Part of a small wafer lock: the flat piece that blocks the lock's plug until the right key lifts it. There are five in each lock, in three heights; this is the height for an uncut key. Measure from the plug's axis, y up.

- Slides up and down in a slot of 4.55 x 1.15 mm through a 10.3 mm plug, which turns in a 10.5 mm bore.
- Key: blade 2 mm thick and 5 mm wide, upper edge at y 2.5. Other heights rest in cuts 0.55 and 1.1 mm deep.
- A spring, 1.5 mm across, pushes down with about 0.5 N. Its centre is 3 mm to one side, its lower end at y -1.2; the pocket reaches 4.0 mm out.
- With the key in, nothing may stand out of the plug. With it out, the wafer drops 1.25 mm and must stand out by at least 1 mm.

We need 1,000,000 wafers a year, 200,000 of them this height in the reference code.

Brass strip, 1 mm thick, is stamped and tumbled; it slides well in a zinc or steel slot. A million a year pays for the tool, and the three heights share an outline in which only the window moves.

The wafer is 4.4 mm wide and 10.2 mm long, with ends rounded to a 10.2 mm circle, so it lies just inside the plug when the key is in. After the 1.25 mm drop it stands 5.1 + 1.25 - 5.15 = 1.2 mm out.

The window's upper edge, at y 2.5, rests on the key. The window is 2.4 mm wide, which leaves side webs of 1.0 mm, as thick as the strip and safe to punch. Its length of 5.3 mm lets the full 5 mm blade pass.

An ear reaches 3.95 mm to one side, with its top at y -1.2 under the spring. It is 0.9 mm high at the tip and deepens toward the body. Outer and window corners are rounded to 0.2 mm.

The part in CadQuery (millimetres):

```python
"""Wafer A."""

import math

import cadquery as cq

WAFER_T, WAFER_W, WAFER_L, WINDOW_W, WINDOW_L = 1, 4.4, 10.2, 2.4, 5.3
EAR_X = 3.95
EAR_Y = -1.2
EAR_W = 0.9
CUTS = {"A": 0, "B": 0.55, "C": 1.1}  # depths of the key's cuts
BLADE_W = 5


def make_wafer(cut):
    # Its spring presses on the ear; its window rests in the key's cut
    x = WAFER_W / 2
    y = math.sqrt((WAFER_L / 2) ** 2 - x**2)
    base = cq.Workplane("XY", origin=(0, 0, -WAFER_T / 2))
    ear = base.polyline(
        [(0, EAR_Y), (0, EAR_Y - 3 * EAR_W), (EAR_X, EAR_Y - EAR_W), (EAR_X, EAR_Y)]
    ).close().extrude(WAFER_T)
    window = (
        cq.Workplane("XY")
        .box(WINDOW_W, WINDOW_L, WAFER_T)
        .edges("|Z")
        .fillet(0.2)
        .translate((0, BLADE_W / 2 - CUTS[cut] - WINDOW_L / 2, 0))
    )
    return (
        base.moveTo(x, y)
        .threePointArc((0, WAFER_L / 2), (-x, y))
        .lineTo(-x, -y)
        .threePointArc((0, -WAFER_L / 2), (x, -y))
        .close()
        .extrude(WAFER_T)
        .union(ear)
        .edges("|Z")
        .fillet(0.2)
        .cut(window)
    )


result = make_wafer("A")
```
